- Carries a servo motor's rotor. Datum: mounting face, z = 0, positive to the rear.
- Output: 9 j6, tip at −30; key 3 × 3 × 14 centred at −21; M3 centre thread.
- A splash disc, back at −0.5, snaps in behind the 9 mm part.
- Bearings 12 × 28 × 8 have front faces at 11.5 and 141; a 12 mm seal sleeve fills 1.5 to 11.5. The rear bearing holds thrust both ways.
- Rotor cores, bore 14.03, fill 31 to 81 on a 5 × 5 × 45 key. A 3 mm ring, bore 13.97, sits at each end. All go on from the rear.
- Encoder: 1:3 taper, 8 mm across at 157, with an M4 screw.
- 191 N sideways at −15 while turning, 347 N at rest; 270 N inward; 2.7 N m; 8,000 rpm.
- The front end is washed with caustic.
- 1,000 a year.

The washed end needs 316, and the shaft is one piece from tip to encoder. It is turned from cold-drawn bar. The seats are then ground between centres, so that they run true to one another. The encoder's taper is a bore where the rear centre sits, so it is ground last, with the shaft running on its finished journals.

A 16 mm collar gives the front bearing its shoulder on one side and the rotor its shoulder on the other. Behind the 14 mm rotor seat the shaft drops to 13.9 mm, so the rings slide up freely before they grip. The journals are 12.004 mm. A shoulder and a ring groove, 11.5 mm across at z = 149, hold the rear bearing both ways.

An 8.5 mm undercut with a 15° slope ends the 9 mm part. It clears the grinding wheel and gives the splash disc its catch. It is the weak section in bending: 191 × 14.5/60.3 = 46 MPa turning, 83 MPa at the 347 N knock.

CAD program (build123d, mm):

```python
"""Shaft."""

from functools import cache
from math import radians, tan
from build123d import *

pilot_h = 2.5
pitch = {3: 0.5, 4: 0.7, 5: 0.8}
tap_drill = {d: round(d - p, 1) for d, p in pitch.items()}
bearing_w = 8
front_bearing_at, rear_bearing_at = 11.5, 141
shaft_groove_d = 11.5
shaft_groove_w = 1.1
stack_at = 31
shaft_d, shaft_out = 9, 30
key_w, key_len, keyway_depth, key_at, key_press = 3, 14, 1.8, -21, 0.02
end_thread, end_tap_depth, end_centre_d = 3, 9, 4.4
slinger_t = 2
slinger_at = slinger_t - pilot_h
undercut_d, undercut_w, undercut_angle, undercut_r = 8.5, 2.3, 15, 0.6  # grinding undercut at the shoulder
journal_d, collar_d, core_seat_d, waist_d = 12.004, 16, 14, 13.9  # the journals are k5
shaft_end = 157
stacks = 2
core_len = 25
core_key_w = 5
core_key_len = 45
core_keyway_depth = 3
ring_t = 3
taper_d, taper_len, taper_ratio = 8, 7, 3  # encoder taper 1:3
encoder_thread, encoder_tap_depth = 4, 18


def section(*points):
    """The half section of a turned piece."""
    with BuildSketch(Plane.XZ) as half:
        Polygon(*[(d / 2, z) for d, z, *_ in points], align=None)
        for d, z, size in (p for p in points if len(p) == 3):
            corner = half.vertices().sort_by_distance((d / 2, z, 0))[0]
            fillet(corner, size) if size > 0 else chamfer(corner, -size)
    return half.sketch


def drilled_depth(thread, depth):
    return depth + 3 * pitch[thread]


def point(d):
    """The height of a 118 degree drill's point."""
    return d / 2 / tan(radians(59))


@cache
def tapped_hole(thread, depth):
    """A blind tapped hole that goes down from z = 0, with its countersink, run-out and drill point."""
    core, end = tap_drill[thread], drilled_depth(thread, depth)
    with BuildPart() as hole:
        revolve(section((0, 0), (thread + 0.4, 0), (thread, -0.2), (thread, -depth), (core, -depth), (core, -end), (0, -end - point(core))), Axis.Z)
    return hole.part


def ring(outer, inner, height):
    with BuildPart() as piece:
        with BuildSketch():
            Circle(outer / 2)
            Circle(inner / 2, mode=Mode.SUBTRACT)
        extrude(amount=height)
    return piece.part


FORWARD = Rot(180, 0, 0)
bearing_shoulder_at = front_bearing_at + bearing_w


def ramp(larger, smaller):
    """The length of the undercut's slope between two diameters."""
    return (larger - smaller) / 2 / tan(radians(undercut_angle))


cores_end = stack_at + stacks * core_len
rotor_at, rotor_end = stack_at - ring_t, cores_end + ring_t
shaft_groove_at = rear_bearing_at + bearing_w
shaft_undercut = [(shaft_d, slinger_at - undercut_w), (undercut_d, slinger_at - undercut_w + ramp(shaft_d, undercut_d)), (undercut_d, slinger_at, undercut_r)]
shaft_front = [(journal_d - 1, slinger_at), (journal_d, slinger_at + 1.5), (journal_d, bearing_shoulder_at, 0.2), (collar_d, bearing_shoulder_at, -0.3)]
shaft_rear = [
    (journal_d, shaft_end, -0.5), (journal_d, rear_bearing_at, 0.2), (waist_d, rear_bearing_at), (waist_d, rotor_end + 1.5), (core_seat_d, rotor_end + 0.5),
    (core_seat_d, rotor_at, 0.2), (collar_d, rotor_at, -0.3)]
taper_end_d = taper_d - (taper_len + 1) / taper_ratio
shaft_taper = [(taper_d + 0.6, shaft_end), (taper_d - 0.2, shaft_end - 0.2 * taper_ratio), (taper_end_d, shaft_end - taper_len - 1)]
keyways = [  # diameter, place, width, length, depth
    (shaft_d, key_at, key_w, key_len, keyway_depth), (core_seat_d, stack_at + core_len, core_key_w, core_key_len, core_keyway_depth)]


def keyway_floor(d, z, depth):
    return Plane((0, d / 2 - depth, z), x_dir=(0, 0, 1), z_dir=(0, 1, 0))


with BuildPart() as shaft:
    revolve(section((0, -shaft_out), (shaft_d, -shaft_out, -0.5), *shaft_undercut, *shaft_front, *shaft_rear[::-1], *shaft_taper, (0, shaft_end - taper_len - 1)), Axis.Z)
    with Locations((0, 0, shaft_groove_at)):
        add(ring(collar_d, shaft_groove_d, shaft_groove_w), mode=Mode.SUBTRACT)
    for d, z, width, length, depth in keyways:
        with BuildSketch(keyway_floor(d, z, depth)):
            SlotOverall(length, width - key_press)
        extrude(amount=width, mode=Mode.SUBTRACT)
    with Locations(Pos(0, 0, -shaft_out) * FORWARD):
        add(tapped_hole(end_thread, end_tap_depth), mode=Mode.SUBTRACT)
        CounterSinkHole(tap_drill[end_thread] / 2, end_centre_d / 2, end_tap_depth, 60)
    with Locations((0, 0, shaft_end)):
        add(tapped_hole(encoder_thread, encoder_tap_depth), mode=Mode.SUBTRACT)

result = shaft.part
```
